- Grips the front end of a sliding boom tube and carries the bracket for a pedal head.
- Datum: the boom tube's front end, on its axis; x rearward, z up.
- Boom tube: 35 mm square, 3 mm wall, with 9 mm holes in its floor at x 10 and 36. M8 screws from below clamp that floor to a nut inside.
- Bracket: a front plate at x 0, two side plates with inner faces 42 mm apart, and a flat plate underneath, all permanently joined to this part.
- A cable chain's end stands on top at z 21.5, with M3 screws at x 10, y ±8.
- Worst loads: about 340 N m bending the tip down with the pedals straight ahead, or about 160 N m of twist with them turned 45°.
- The head must come off the boom for service.
- 120 a year, indoors.

A short length of 42 × 3 square tube in S355 answers nearly every interface. Its 36 mm bore slips over the 35 mm boom, and its 42 mm outside fits between the side plates for welding.

It sits 0.5 mm above the boom's axis. The boom therefore lies on its floor, and the screws clamp metal on metal; the 1 mm of play is left at the top. Bending tries to open the joint about its rear edge. The front screw, 36 mm from that edge, then takes about 340,000 × 36 / (36² + 10²) = 8.8 kN, which an M8 can hold.

The length of 46 mm leaves 10 mm beyond each screw. In the tube itself, 340 N m gives about 65 MPa, and 160 N m of twist about 18 MPa of shear.

It is sawn square, then drilled 9 mm and tapped M3 after welding, so heat can't shift the holes. Powder coat follows, with the M3 threads plugged and the bore and the M8 screws' seats masked, so that the clamped joint stays metal on metal.

The model, in OpenSCAD:

```openscad
// Tip socket. The origin lies on the boom's axis, 108 mm behind the boom's front end.

$fn = 96;

SIDES = [-1, 1];  // toward -y and +y
CLEAR_M8 = 9;
BOOM = 42;
SLIDE_WALL = 3;
SOCKET = [-108, -62];
SOCKET_SCREWS = [-98, -72];
SOCKET_TOP = BOOM / 2 + 0.5;
TIP_SCREWS = [for (s = SIDES) [-98, s * 8]];
eps = 0.01;

module centred(w, h, r) {
    offset(r = r) offset(delta = -r) square([w, h], center = true);
}

// Extrudes a y-z sketch.
module along(x0, x1) {
    translate([x0, 0, 0])
        rotate([90, 0, 90])
            linear_extrude(x1 - x0) children();
}

// Drills upward from each point.
module drill(points, d, depth) {
    for (p = points)
        translate([p[0], p[1], p[2] - eps])
            cylinder(d = d, h = depth + 2 * eps);
}

module box_tube(w, h, wall) {
    difference() {
        centred(w, h, wall + 2);
        centred(w - 2 * wall, h - 2 * wall, 2);
    }
}

difference() {
    along(SOCKET[0], SOCKET[1])
        translate([0, SOCKET_TOP - BOOM / 2])
            box_tube(BOOM, BOOM, SLIDE_WALL);
    drill([for (x = SOCKET_SCREWS) [x, 0, SOCKET_TOP - BOOM]], CLEAR_M8, SLIDE_WALL);
    drill([for (p = TIP_SCREWS) [p[0], p[1], SOCKET_TOP - SLIDE_WALL]], 3, SLIDE_WALL);
}
```
